- Purpose: lets stray meltwater out of a vacuum chamber's floor to a hose behind the cabinet.
- Datum: the drain point on the floor's inner face.
- The floor is 6 mm stainless plate. Nothing may stand above it, or water stays behind.
- The cabinet's back panel has its outer face 230 mm behind the drain point. Its hole is centred 30 mm below the floor's inner face, in line with the drain point, and has a grommet of 15 mm bore.
- The hose has a 7.2 mm bore and a 14 mm outside. It is pushed on from behind, through the grommet.
- Full vacuum inside; water with traces of acetonitrile; wiped and rinsed with detergent.
- Yearly need: 300.

This is a plain path for water that must also hold vacuum, so I want no joint between floor and hose. One length of 8 x 1 mm stainless tube, bent once, does it and welds straight to the floor.

The top ends flush with the floor's inner face. The tube drops 30 mm and turns back on a 16 mm radius, two diameters, which leaves 8 mm of straight tube under the plate for the weld. It runs 236 mm back and ends 6 mm outside the panel, so the hose can be pushed on by hand.

The 8 mm outside stretches the 7.2 mm hose by 0.8 mm, which grips and seals, and vacuum pulls the hose tighter. The long run is level, so a little water can stay in it.

The part in CadQuery (millimetres):

```python
"""Drain stub. The drain point is at (0, 410, 305); y runs toward the cabinet's back and z up."""

import cadquery as cq

DEPTH = 640
AXIS = 487
ROOM_H = 364
FLOOR = AXIS - ROOM_H / 2
DRAIN = (-120, 275)
DRAIN_Y = 410

DRAIN_END = DEPTH + 6
d, wall, radius = 8, 1, 16

path = (
    cq.Workplane("YZ")
    .moveTo(DRAIN_Y, FLOOR)
    .lineTo(DRAIN_Y, DRAIN[1] + radius)
    .tangentArcPoint((DRAIN_Y + radius, DRAIN[1]), relative=False)
    .lineTo(DRAIN_END, DRAIN[1])
)

result = (
    cq.Workplane(cq.Plane(origin=(0, DRAIN_Y, FLOOR), xDir=(1, 0, 0), normal=(0, 0, -1)))
    .circle(d / 2)
    .circle(d / 2 - wall)
    .sweep(path)
)
```
